A caster swivel runs on two sealed 6005 ball bearings (25 x 47 x 12 mm) pressed onto one 25 mm k6 sleeve. In the housing a shoulder, 16 mm wide with a 42 mm bore, holds the outer rings apart. This part does the same for the inner rings, whose shoulders measure 32 mm.

The sleeve, not the bearings, takes the clamping force of the kingpin. What remains is the caster's share of the robot's weight, about 130 N along the axis. The rearward shocks go straight through the rings.

The part must never touch the seals or the housing. Damp may get in over the years, and nobody will open the joint to grease it. One per caster, 200 a year.

Length is what matters. If the inner rings stood nearer or farther apart than the outer ones, the balls would run under a constant side load. So the ring is 16 mm long, exactly like the housing's shoulder, with both ends turned square.

The bore is 25.2 mm, so it slips over the 25 mm sleeve while the bearings alone fit tightly. The outside is 31 mm, 1 mm under the inner ring's shoulder: it bears on the ring, stays off the seal and keeps 5.5 mm from the housing.

The remaining wall of 2.9 mm gives 203 mm² of end face inside the chamfers, and even the full 130 N on that is 0.6 MPa. Strength decides nothing, so I choose stainless 303: it turns cleanly and needs no plating that would change the length. Chamfers of 0.3 mm keep burrs out of the bearings.

The part in CadQuery (millimetres):

```python
"""Swivel spacer."""

import cadquery as cq

SWIVEL_SHAFT = 25
SWIVEL_RING = 32
SWIVEL_SHOULDER_L = 16

inside, outside, length = SWIVEL_SHAFT + 0.2, SWIVEL_RING - 1, SWIVEL_SHOULDER_L

result = (
    cq.Workplane("XY")
    .circle(outside / 2)
    .circle(inside / 2)
    .extrude(length)
    .faces("<Z or >Z")
    .edges()
    .chamfer(0.3)
)
```
